On a helicopter's rotor head, two rocking levers pass the swashplate's tilt on to the flybar's paddles. Design the lever.

Measured from its pivot:
- Pivot: a brass bush, 4.95 mm outside, which leaves 5.1 mm between its flange and the slider behind.
- One side, 20 mm out: the hinge of a link from the swashplate, on an M2 screw that enters from behind. The link pulls 11 mm behind the lever's rear face.
- Opposite side, 33 mm out, on the same line: a link ball on an M2 screw, on the front face.
- Force: at most 97 N at the 20 mm end, when one control servo stalls.
- It rocks all the time in flight while turning with the rotor at 1,450 rpm. Play shows up as a wandering rotor, so it must be small.
- Oil mist, outdoors. Two per aircraft, 20 a year.

Play matters most here, so the bore is reamed to 5 mm for the 4.95 mm bush, and the lever is 5 mm thick in a 5.1 mm gap.

The bending is greatest at the pivot: 97 N × 20 mm = 1.9 N m. There the lever is 10 mm high with the 5 mm bore through it, which gives about 27 MPa, a tenth of what 6061-T6 bears. Toward both ends it tapers to 5.6 mm, since the bending fades and the ends need only surround an M2 thread. The link also twists the lever, as it pulls 13.5 mm behind the middle of its thickness: 97 N × 13.5 mm = 1.3 N m. Beside the thread at 20 mm, where the lever is 6.4 mm high, that gives about 37 MPa in shear, a quarter of what the alloy bears in shear.

The lever holds, but the M2 screw at 20 mm does not. Where it enters the rear face, the link bends it with 97 N × 11 mm = 1.07 N m. On its 1.57 mm core that is about 2,800 MPa, and a class 12.9 screw yields at about 1,100. The brass sleeve round it, 3 mm outside, on which the link turns, is too weak to save it: it would see over 400 MPa and yields at about 300. So the hinge bends when a servo stalls. A hardened 3 mm pin, pressed into the lever, must replace screw and sleeve: it sees about 400 MPa, less than half of what it bears. Round the pin the lever must grow from 6.2 to 8 mm high, to leave 2.5 mm of metal on each side. The program still has the M2 thread. The threads go right through, so that a screw can enter from either face.

It is a flat outline with three holes, milled from plate from both sides, with no other set-up. Anodising protects the surface.

The part in build123d (millimetres):

```python
"""Washout arm: a lever with an M2 thread at each end. The pivot is on x = y = 0, the 20 mm end on +x, the rear face on z = 0."""

from math import cos, radians, tan
from build123d import *

X = Vector(1, 0, 0)
Y = Vector(0, 1, 0)
Z = Vector(0, 0, 1)
CUT = Mode.SUBTRACT
LEAD_IN = 0.3
SWASH_IN_R = 20
WASHOUT_LONG = 33
LEVER_T = 5


def axial(at, along, across=None):
    """A place whose z points along, and whose x points as nearly across as it can."""
    along = Vector(along).normalized()
    across = Vector(across) if across is not None else (X if abs(along.X) < 0.9 else Y)
    return Plane(Vector(at), across - along * across.dot(along), along).location


def boss(at, along, d, length, mode=Mode.ADD):
    with Locations(axial(at, along)):
        Cylinder(d / 2, length, align=(Align.CENTER, Align.CENTER, Align.MIN), mode=mode)


def hole(at, along, d, depth):
    boss(at, along, d, depth, CUT)


def seat(at, along, d, depth):
    """A bore with a lead-in."""
    hole(at, along, d, depth)
    with Locations(axial(at, along)):
        Cone(d / 2 + LEAD_IN, d / 2, LEAD_IN, align=(Align.CENTER, Align.CENTER, Align.MIN), mode=CUT)


def blend(before, corner, after, radius):
    """Start, middle and end of the arc that rounds a corner; the corner itself if it is sharp."""
    if not radius:
        return [corner]
    way_in, way_out = (corner - before).normalized(), (after - corner).normalized()
    half = radians(way_in.get_angle(way_out)) / 2
    return [corner - way_in * radius * tan(half), corner + (way_out - way_in).normalized() * radius * (1 / cos(half) - 1), corner + way_out * radius * tan(half)]


def rounded_path(corners, radii, closed):
    blends = [blend(corners[k - 1], corner, corners[(k + 1) % len(corners)], radii[k]) for k, corner in enumerate(corners)]
    edges = []
    for k in range(1 - closed, len(corners)):
        assert (blends[k][0] - blends[k - 1][-1]).dot(corners[k] - corners[k - 1]) > 0, f"no room for the radii at {corners[k]}"
        edges.append(Edge.make_line(blends[k - 1][-1], blends[k][0]))
        if radii[k]:
            edges.append(Edge.make_three_point_arc(*blends[k]))
    return Wire(edges)


def outline(corners, plane=Plane.XY):
    """A sketch through corners (u, v) or (u, v, radius)."""
    with BuildSketch(plane) as sketch:
        with BuildLine():
            add(rounded_path([Vector(c[:2]) for c in corners], [c[2] if len(c) == 3 else 0 for c in corners], closed=True))
        make_face()
    return sketch.sketch


def slab(corners, low, high, plane=Plane.XY, mode=Mode.ADD):
    extrude(outline(corners, plane.offset(low)), high - low, dir=plane.z_dir, mode=mode)


short = SWASH_IN_R
long = WASHOUT_LONG

with BuildPart() as lever:
    slab([(short + 3, -2.8, 2.5), (short + 3, 2.8, 2.5), (0, 5, 8), (-long - 3, 2.8, 2.5), (-long - 3, -2.8, 2.5), (0, -5, 8)], 0, LEVER_T)
    seat((0, 0, LEVER_T), -Z, 5, LEVER_T)
    for x in (short, -long):
        hole((x, 0), Z, 2, LEVER_T)

result = lever.part
```
